- Closes the left side-brush gearbox of a robot vacuum from below and guides the brush's shaft.
- Datum: brush axis; x forward, y left, z from the floor.
- Gearbox case above: joint at z 22; rounds of radius 13.8 about the brush, 15.2 about the gear pins, 12.8 about the motor at (−11, −6.8).
- Pins, 2 mm steel: the first at (0.9, −17.5) with its lower end at z 22.1, the second at (12.8, −6.8) with its end at 21.1. Their gears end at z 26 and 22.4.
- Brush gear: PA6, underside at z 22.4, with a 7 mm shaft that tapers half a degree downward.
- Chassis: three bosses with tops at z 20.4, at (−14, 11.5), (26, −19.5) and (−16, −28.5), for 2.9 mm screws; a 10.9 hole for the shaft, its lower edge at z 12.
- The gearbox must hold together before it is mounted.
- Brush torque 0.1 N m at a stall; dust and hair; 50,000 a year.

A nylon shaft turns in this part for hours in dust, so I make the whole base of acetal and let it be the bearing. That saves a bush. The side force is small: 0.1 N m at the gear's 11.25 mm pitch radius is 9 N.

The base is a flat plate, 1.6 mm thick, with the case's outline and three ears. A tube 10 mm long runs down through it and the chassis. Its bore is 7.25 mm at the top and tapers with the shaft, so the play stays even and the core pin still draws. The tube's top stands 0.2 mm above the joint, clear of the gear.

Two small bosses carry the pins' lower ends and stop 0.2 mm short of the gears. The first pin has 3.7 mm of depth, so its hole is tight and holds the gearbox shut until the screws go in. The second hole is 0.08 mm loose, so the two pins don't fight over the position.

CAD program (FreeCAD, mm):

```python
"""Left brush gear base."""

from math import cos, hypot, radians, sin, tan
import FreeCAD as App
import Part
from FreeCAD import Vector

DRAFT = 1
DEEP_DRAFT = 0.5
COVE = 0.8
LEAD_IN = 0.4  # at the mouths of bores
BIG_HOLE = 3.3
PIN_D = 2
PIN_PRESS = 1.97
MODULE = 0.5
PINION_Z, WHEEL_Z, BRUSH_Z = 13, 51, 45  # teeth
STAGE = MODULE * (PINION_Z + WHEEL_Z) / 2
BRUSH_STAGE = MODULE * (PINION_Z + BRUSH_Z) / 2
COMPOUND_L = 8
GEAR_PIN_L = 14
FIRST_AT = 3
SECOND_AT = 6.6
PINS_AT = {1: 0.9, 2: 1.9}  # the gear pins' upper ends, down from the motor's face, by stage
GEAR_ROOM = 15
GEARBOX_W = 16.6
GEARBOX_R = 15.2
END_PLAY = 0.2
DISH_Z = 12
BRUSH_MOTOR_Z, BRUSH_LINKS = 37, (-28, -138, 138)  # the motor's face; directions from the brush to each next shaft
BRUSH_BASE_Z, BRUSH_SPLIT_Z = BRUSH_MOTOR_Z - GEARBOX_W, BRUSH_MOTOR_Z - GEAR_ROOM
BRUSH_EARS = [(-14, 11.5), (26, -19.5), (-16, -28.5)]
BRUSH_SHAFT_D = 7
BRUSH_BOSS_D = 10.4


def polar(r, angle):
    return r * cos(radians(angle)), r * sin(radians(angle))


def post(x, y, d, z0, z1, draft=DRAFT):
    """A round boss or hole of diameter d at z0."""
    start, way, h = Vector(x, y, z0), Vector(0, 0, 1 if z1 > z0 else -1), abs(z1 - z0)
    if draft:
        return Part.makeCone(d / 2, d / 2 - h * tan(radians(draft)), h, start, way)
    return Part.makeCylinder(d / 2, h, start, way)


def hole(x, y, d, z0, z1):
    return post(x, y, d, z0, z1, 0)


def lead_in(x, y, d, z, way, size=LEAD_IN):
    """The chamfer at the mouth z of a bore that runs up (1) or down (-1) from there."""
    return post(x, y, d + 2 * size, z, z + way * (size + 0.1), 45)


def brush_shafts():
    """The brush, the second and first compound gears, and the motor."""
    points = [(0, 0)]
    for distance, angle in zip((BRUSH_STAGE, STAGE, STAGE), BRUSH_LINKS):
        dx, dy = polar(distance, angle)
        points.append((points[-1][0] + dx, points[-1][1] + dy))
    return points


def ear(x, y, z, h):
    """A round-ended arm from the nearest shaft to the screw at x, y."""
    near = min(brush_shafts(), key=lambda p: hypot(p[0] - x, p[1] - y))
    start, end = Vector(near[0], near[1], z), Vector(x, y, z)
    out = (end - start).normalize() * 3.5
    side = Vector(-out.y, out.x, 0)
    outline = Part.Wire([
        Part.LineSegment(start - side, end - side).toShape(),
        Part.Arc(end - side, end + out, end + side).toShape(),
        Part.LineSegment(end + side, start + side).toShape(),
        Part.LineSegment(start + side, start - side).toShape(),
    ])
    return Part.Face(outline).extrude(Vector(0, 0, h))


def gearbox_plate(z0, z1):
    lobes = list(zip(brush_shafts(), (13.8, GEARBOX_R, GEARBOX_R, 12.8)))
    cylinders = [hole(*p, 2 * r, z0, z1) for p, r in lobes]
    plate = cylinders[0].multiFuse(cylinders[1:]).removeSplitter()

    # rounds the corners between the lobes
    corners = []
    for e in plate.Edges:
        c = e.CenterOfMass
        touching = [p for p, r in lobes if abs(hypot(c.x - p[0], c.y - p[1]) - r) < 0.001]
        if e.BoundBox.ZLength > (z1 - z0) / 2 and len(touching) == 2:
            corners.append(e)
    plate = plate.makeFillet(COVE, corners)

    return plate.multiFuse([ear(x, y, z0, z1 - z0) for x, y in BRUSH_EARS]).removeSplitter()


_, second, first, _ = brush_shafts()
base = gearbox_plate(BRUSH_BASE_Z, BRUSH_SPLIT_Z)
base = base.multiFuse([
    post(0, 0, BRUSH_BOSS_D, BRUSH_SPLIT_Z + END_PLAY, DISH_Z + END_PLAY, DEEP_DRAFT),
    *[post(*p, 5, BRUSH_BASE_Z + 1, BRUSH_MOTOR_Z - at - COMPOUND_L - END_PLAY) for p, at in ((first, FIRST_AT), (second, SECOND_AT))],
]).removeSplitter()

cuts = [
    post(0, 0, BRUSH_SHAFT_D + 0.25, BRUSH_SPLIT_Z + END_PLAY, DISH_Z, DEEP_DRAFT),
    *[hole(x, y, BIG_HOLE, DISH_Z, BRUSH_MOTOR_Z) for x, y in BRUSH_EARS],
    lead_in(0, 0, BRUSH_SHAFT_D + 0.25, BRUSH_SPLIT_Z + END_PLAY, -1),
]
# the first pin is tight in the base too, and keeps the gearbox shut until it is screwed down
for p, d, at, gear_at in zip((first, second), (PIN_PRESS, PIN_D + 0.08), PINS_AT.values(), (FIRST_AT, SECOND_AT)):
    cuts += [
        hole(*p, d, BRUSH_MOTOR_Z - at - GEAR_PIN_L - 0.1, BRUSH_MOTOR_Z),
        lead_in(*p, d, BRUSH_MOTOR_Z - gear_at - COMPOUND_L - END_PLAY, -1, 0.3),
    ]
for tool in cuts:
    base = base.cut(tool)

result = base.removeSplitter()
Part.show(result)
```
